Four flat copper rings join the coils at the rear of a motor stator. Design the seat that holds and clocks them; 30,000 a year.

Datum: the top of the stator's rear insulating rim. Angles run anticlockwise from the right, seen from the rear.
- Rim: Ø70.6 outside and 1 mm thick at its top, with notches 3.2 wide and 1.2 deep every 30° from 0°.
- Rings: 0.36 thick, bore Ø49, with 0.5 mm paper rings of bore Ø45 between them; the stack starts at the datum and is 2.94 high. Lugs with Ø1.4 holes at radius 31.5 lie at 0, 30, 150, 180, 210, 240, 300 and 330°.
- Wire ends rise at radius 31.5, near the middle between notches, and are hot-crimped to the rings.
- Supply leads are welded on at 60, 90 and 120°; keep those clear.
- A Ø40 earthed bearing hub reaches in from the rear and ends 3 mm above the datum.
- The Ø40.6 rotor goes in later, from the rear through the seat.

400 V drive, class F, varnish dip.

Hot crimping close by, varnish and class F heat call for PPS-GF40. It is moulded in a simple tool parted under the floor, since nothing is undercut.

The floor is a 1.2 mm ring, Ø42.4 to Ø57. Its outer edge stays inside the wire ends at radius 31.5. Nine spokes, 3 mm wide, drop into the rim's notches. They are as thick as the notches are deep, so the floor's top is level with the rim and the copper stack starts at the datum. No spokes stand at 60, 90 and 120°, where the supply leads come up.

Each spoke has a Ø1.2 peg. Eight of them take the lugs' Ø1.4 holes and clock the rings, so each fork meets its wire.

A collar round the bore centres the paper rings and stands 3.8 mm above the floor. That is 0.86 mm above the top ring, so it shields the copper from the earthed hub.

CAD program (CadQuery, mm):

```python
"""Link carrier. A seat for the copper rings, on spokes that key into the insulating rim; eight of the nine pegs clock the rings. z = 0 is the floor's underside, 1.2 below the rim's top"""

import cadquery as cq

CAP_D = 71
LEAD_R = 31.5
CARRIER_T, CARRIER_BORE, CARRIER_D, CARRIER_H, SPOKE_W, PEG_D = 1.2, 42.4, 57, 5, 3, 1.2
SPOKES = dict(radius=LEAD_R, startAngle=150, angle=30, count=9, fill=False)

inner, t = CARRIER_BORE / 2, CARRIER_T
seat = (
    cq.Workplane("XZ")
    .polyline([(inner, 0), (CARRIER_D / 2, 0), (CARRIER_D / 2, t), (inner + t, t), (inner + t - 0.1, CARRIER_H), (inner + 0.1, CARRIER_H)])
    .close()
    .revolve(360, (0, 0), (0, 1))
)
spokes = cq.Workplane("XY").polarArray(**SPOKES).rect(CAP_D - 2 * LEAD_R - 0.4, SPOKE_W).extrude(t)
pegs = cq.Workplane("XY", origin=(0, 0, t)).polarArray(**SPOKES).circle(PEG_D / 2).extrude(CARRIER_H - t, taper=0.6)
carrier = seat.union(spokes).union(pegs)

result = carrier
```
